Two thin ABS half shells meet edge to edge round a robot's base. Small aligners behind the joint must keep their skins flush, and must find their way in when a shell is pushed on by hand.

- Datum: the seam, on the shells' inner face.
- The inner face is a cylinder of 202 mm radius at half of the places, and about 221 mm at the others.
- The seam is some 0.7 mm wide.
- Each aligner stays on one shell and only touches the other, which slides on along the wall.
- Nothing may show outside.
- Load: hand pressure on the skin near the seam.
- Eight per robot, 2,400 a year.

At 2,400 a year a small, simple mould pays. ABS bonds well to the ABS shells, so no screw shows.

The tab is 40 mm long, 20 mm high and 3 mm thick. One half is glued; its face is curved to 201.9 mm. On the 221 mm wall that curve is off by less than 0.1 mm over the 20 mm, which the adhesive fills, so one shape serves all eight places.

The free half is cut back at a slant. Next to the seam it stands about 0.3 mm off the other shell and so holds it nearly flush. At the tip the gap has grown to about 0.7 mm, which gives a lead-in for a shell that arrives slightly out of line. The tip is still 1.4 mm thick. With no undercut, the tab leaves a plain two-part mould.

The part in FreeCAD (millimetres):

```python
"""Seam tab. Bonded to one shell, it reaches behind the other with its lead-in. The origin is on the wall, at which -y points."""

import FreeCAD as App
import Part
from FreeCAD import Vector

FORMED_WALL = 3
BOND = 0.08
BASE_R = 205
SEAM_TAB = (40, 3, 20)


def outline(points, z):
    """A face through points (u, v)."""
    corners = [Vector(u, v, z) for u, v in points]
    return Part.Face(Part.makePolygon(corners + corners[:1]))


BONDED_R = BASE_R - FORMED_WALL - BOND

length, thick, high = SEAM_TAB
part = Part.makeBox(length, thick, high, Vector(-length / 2, 0, -high / 2))
part = part.common(Part.makeCylinder(BONDED_R, 2 * high, Vector(0, BONDED_R, -high)))
lead_in = outline([(-0.5, -1), (length, -1), (length, thick), (-0.5, 0.15)], -high)
part = part.cut(lead_in.extrude(Vector(0, 0, 2 * high)))

result = part.removeSplitter()
Part.show(result)
```
